For cabling, the side of a server cabinet must come off by hand once unlocked. The cover fills a gap 442 mm wide between two posts, whose lips lie 21.5 mm behind its outer face. From the middle of its lower edge, the roof's edge is 1,898.5 mm up, and hangs from 0 to 1.5 mm in front of the outer face. At the bottom stands the base's wall, from 1.5 to 3 mm behind the outer face and 35.5 mm high. Two snap-in slide latches, with bodies of 52 × 25 mm, sit 1,636.5 mm up and 184 mm to either side. They push 14 × 4 mm bolts into the posts, 11.5 mm behind the face. A 19 mm cam lock with flats at 16 mm goes on the centre line at 1,860.5 mm. Locked, its 40 mm cam points down and laps the upper brim of a hat-shaped beam by 8 mm. The beam's brims are 14 mm wide and end 1,828.5 and 1,770.5 mm up. An earth lead plugs onto a 6.3 mm flat tab, held by a nut on an M6 stud welded inside the cover, 95 mm up and 150 mm to the right as seen from outside. Two covers a cabinet make 6,000 a year.

The panel hangs from nothing: it stands on the base's wall, and its latches hold the top. Its two side flanges are cut away below, so they rest on the wall at 35.5 mm. From there a 12 mm tongue on each, starting 4.5 mm behind the face, drops behind the wall with 1.5 mm to spare for tilting. The shut latches keep the tongues down. The roof's edge doesn't: it hangs in front of the face, so once the latches are drawn the panel could slide up behind it. A lift of 8 mm would free the locked cam and 12 mm the tongues, and the panel would come off without the key. A small channel welded inside the sheet prevents that. It is 60 mm wide and 21 mm high, and reaches 33.2 mm behind the face, into the beam's open side between the brims, whose fronts lie at 23 mm. After 3 mm of lift it meets the beam's upper wall, so the cam still laps its brim by 5 mm and the tongues stay 9 mm deep. Once the lock is open, a tilt of 1° draws the channel 31 mm out, clear of the beam, and the panel lifts off.

A sheet of 1.2 mm DC01 is enough for a cover, stiffened by 21.3 mm flanges at the sides and top that end 0.2 mm short of the posts' lips. It measures 440 × 1,896.5 mm and leaves a 1 mm seam on each side. Notches 16 mm wide in the flanges let the bolts through, and flats in the lock's hole stop it turning. The blank is laser cut and folded, the channel, of the same sheet, is spot welded in, the earth stud is welded on, and the panel is powder coated with the stud's thread and contact face masked.

The model, in FreeCAD, includes the channel but lacks the earth stud:

```python
"""Side panel. Its lower edge on y = 0."""

import FreeCAD as App
import Part
from FreeCAD import Vector

BEND_R = 2  # inside radius, or the thickness if that is more
DOOR_H = 1868
DOOR_D = 19
DOOR_T = 1.2
DOOR_GAP = 4
HEAD_GAP = 3.5
BUSH_T = 2
CABINET_T = 1.5
CASTOR_H = 70
BASE_H = 38
BASE_SIDE = 35.5
TOP_FACE = 30
TOP_SIDE = 43
DOOR_Z = CASTOR_H + BASE_H + BUSH_T + DOOR_H / 2
ROOF_Z = DOOR_Z + DOOR_H / 2 + HEAD_GAP + TOP_FACE
GRIP = DOOR_D + DOOR_GAP + CABINET_T  # from an outer face to the face that a cam bears on
PANEL_W = 440
PANEL_H = ROOF_Z - TOP_SIDE - 2 - CASTOR_H
POST_D = GRIP - CABINET_T
PANEL_D, HOOK_FROM, HOOK_L = POST_D - CABINET_T - 0.2, 4.5, 12
LOCK = dict(d=19, flats=16)
LOCK_Z = CASTOR_H + PANEL_H - 36
LATCH_Z = CASTOR_H + PANEL_H - 260
LATCH_X = PANEL_W / 2 - 36
LATCH_BOX, BOLT_W, BOLT_T, BOLT_DEEP = (52, 25, 16), 14, 4, 11.5
BEAM_Y = (1828.5 + 1770.5) / 2  # the beam's middle, from the panel's lower edge
STOP_W, STOP_L, STOP_D = 60, 21, 32  # a channel that stands in the beam's open side


def bend_r(t):
    return max(BEND_R, t)


def bend(t):
    """How far a square bend reaches in from the outer faces."""
    return bend_r(t) + t


def block(x, y, width, height, depth):
    """A block, centred on (x, y), from z = 0 down."""
    return Part.makeBox(width, height, depth, Vector(x - width / 2, y - height / 2, -depth))


def rounded(shape, radius, middles):
    """The shape with a fillet on the edges that have these middles."""
    edges = [e for e in shape.Edges if any(e.CenterOfMass.isEqual(m, 1e-5) for m in middles)]
    return shape.makeFillet(radius, edges)


def channel(width, depth, t, length):
    """A sheet along y from y = 0, with a flange down each side."""
    y = length / 2
    outer = rounded(
        block(0, y, width, length, depth),
        bend(t),
        [Vector(-width / 2, y, 0), Vector(width / 2, y, 0)],
    )
    inner = rounded(
        block(0, y, width - 2 * t, length, depth - t),
        bend_r(t),
        [Vector(t - width / 2, y, 0), Vector(width / 2 - t, y, 0)],
    )
    return outer.cut(inner.translated(Vector(0, 0, -t)))


def top_flange(width, depth, t, length):
    """The upper half of a sheet, with a flange down its top end."""
    outer = rounded(
        block(0, length * 3 / 4, width, length / 2, depth),
        bend(t),
        [Vector(0, length, 0)],
    )
    inner = rounded(
        block(0, length * 3 / 4 - t / 2, width, length / 2 - t, depth - t),
        bend_r(t),
        [Vector(0, length - t, 0)],
    )
    return outer.cut(inner.translated(Vector(0, 0, -t)))


def lock_hole(lock, y, t):
    flats = block(0, y, 2 * lock["d"], lock["flats"] + 0.2, t)
    return Part.makeCylinder(lock["d"] / 2 + 0.1, t, Vector(0, y, -t)).common(flats)


t = DOOR_T
sides = [-PANEL_W / 2, PANEL_W / 2]
latch_y = LATCH_Z - CASTOR_H

panel = channel(PANEL_W, PANEL_D, t, PANEL_H)
# corner reliefs
panel = panel.cut(block(0, PANEL_H, PANEL_W, 2 * bend(t), bend(t)))
panel = panel.fuse(top_flange(PANEL_W - 2 * bend(t), PANEL_D, t, PANEL_H)).removeSplitter()

# the flanges stand on the base's wall, and hook behind it
for x in sides:
    panel = panel.cut(block(x, 0, 2 * bend(t), 2 * BASE_SIDE, HOOK_FROM))
    panel = panel.cut(block(x, 0, 2 * bend(t), 2 * (BASE_SIDE - HOOK_L), PANEL_D))

for x in (-LATCH_X, LATCH_X):
    panel = panel.cut(block(x, latch_y, *LATCH_BOX))
for x in sides:
    panel = panel.cut(
        block(x, latch_y, PANEL_W - 2 * LATCH_X, BOLT_W + 2, BOLT_DEEP + BOLT_T)
    )
panel = panel.cut(lock_hole(LOCK, LOCK_Z - CASTOR_H, t))

# the welded channel stops a lift before the locked cam comes free
stop = channel(STOP_W, STOP_D, t, STOP_L).translated(Vector(0, BEAM_Y - STOP_L / 2, -t))
panel = panel.fuse(stop).removeSplitter()

result = panel
Part.show(result)
```
